Needed: the upper plate of a palletizer's forearm, a box between two round barrels. Put zero at the elbow's axis, with x towards the wrist and y to the side.

The elbow barrel is 230 across at x = 0, the wrist barrel 180 across at x = 970. Two upright side plates 140 high run between them; their outer faces are 190 apart at x = 69 and 146 apart at x = 913. The plate lies on their upper edges, and a matching one closes the box below.

Two conduit brackets stand on it, each on two M6 screws, at x = 194 and 242 and at x = 806 and 854, all at y = 22. Three cable clips take one M6 each at x = 400, 535 and 670, y = 32. Bending at the elbow barrel reaches 1.6 kN m. Yearly need: 120.

The plate works as the upper flange of a box beam. With flanges 146 apart, 1.6 kN m becomes a pull of 11 kN. Near the elbow the plate is about 188 wide, so at 6 mm thick the stress is some 10 MPa. Thinner would carry the load, but 6 mm also gives the M6 screws a thread as long as their diameter, with no nuts inside a closed box.

It is laser cut from S235. The long edges taper with the side plates and finish flush with their outer faces. The ends are cut as arcs of 230 and 180 diameter, so the plate lies against both barrels and can be welded all round.

The seven threads are tapped right through. They sit to one side of the middle, where the brackets and clips have their feet.

CAD program (FreeCAD, mm):

```python
"""Forearm top."""

import math

import FreeCAD as App
import Part
from FreeCAD import Vector

DOWN = Vector(0, 0, -1)


def sin(angle):
    return math.sin(math.radians(angle))


def cos(angle):
    return math.cos(math.radians(angle))


def tan(angle):
    return math.tan(math.radians(angle))


def slope(rise, run):
    return math.degrees(math.atan2(rise, run))


def polar(radius, angle):
    return radius * cos(angle), radius * sin(angle)


def grid(xs, ys, z):
    return [(x, y, z) for x in xs for y in ys]


def both(half, middle=0):
    return middle - half, middle + half


def tapped(points, size, thread, along=DOWN):
    return [Part.makeCylinder(size / 2, thread, Vector(*p), along) for p in points]


FOREARM_REACH = 970
BARREL_D = 230
BRACKET_SCREWS = grid(both(24), [22], 0)
CLIP_SCREW = 32
FOREARM_T = 6
FOREARM_ROOT_W = 190
FOREARM_TIP_W = 146
WRIST_D = 180
FOREARM_MEETS = [math.degrees(math.asin((w - FOREARM_T) / d)) for w, d in ((FOREARM_ROOT_W, BARREL_D), (FOREARM_TIP_W, WRIST_D))]
SIDE_ROOT = Vector(*polar(BARREL_D / 2, FOREARM_MEETS[0]), 0)
SIDE_RUN = Vector(FOREARM_REACH, 0, 0) + Vector(*polar(WRIST_D / 2, 180 - FOREARM_MEETS[1]), 0) - SIDE_ROOT
FOREARM_TAPER = slope(SIDE_RUN.y, SIDE_RUN.x)
FOREARM_BRACKETS, FOREARM_CLIPS = (218, 830), (400, 535, 670)
FOREARM_BRACKET_TAPS = tapped([(at + x, y, FOREARM_T) for at in FOREARM_BRACKETS for x, y, _ in BRACKET_SCREWS], 6, FOREARM_T)
FOREARM_CLIP_TAPS = tapped(grid(FOREARM_CLIPS, [CLIP_SCREW], FOREARM_T), 6, FOREARM_T)


def forearm_half_width(x):
    return SIDE_ROOT.y + FOREARM_T / 2 + (x - SIDE_ROOT.x) * tan(FOREARM_TAPER)


def forearm_blank():
    root, tip = forearm_half_width(0), forearm_half_width(FOREARM_REACH)
    outline = Part.makePolygon([
        Vector(0, -root, 0),
        Vector(FOREARM_REACH, -tip, 0),
        Vector(FOREARM_REACH, tip, 0),
        Vector(0, root, 0),
        Vector(0, -root, 0),
    ])
    blank = Part.Face(outline).extrude(Vector(0, 0, FOREARM_T))
    # The barrel's seam is turned to -x, clear of the plate
    barrel = Part.makeCylinder(BARREL_D / 2, FOREARM_T)
    barrel.rotate(Vector(0, 0, 0), Vector(0, 0, 1), 180)
    wrist = Part.makeCylinder(WRIST_D / 2, FOREARM_T, Vector(FOREARM_REACH, 0, 0))
    return blank.cut(barrel).cut(wrist)


plate = forearm_blank()
for hole in FOREARM_BRACKET_TAPS + FOREARM_CLIP_TAPS:
    plate = plate.cut(hole)

result = plate.removeSplitter()
Part.show(result)
```
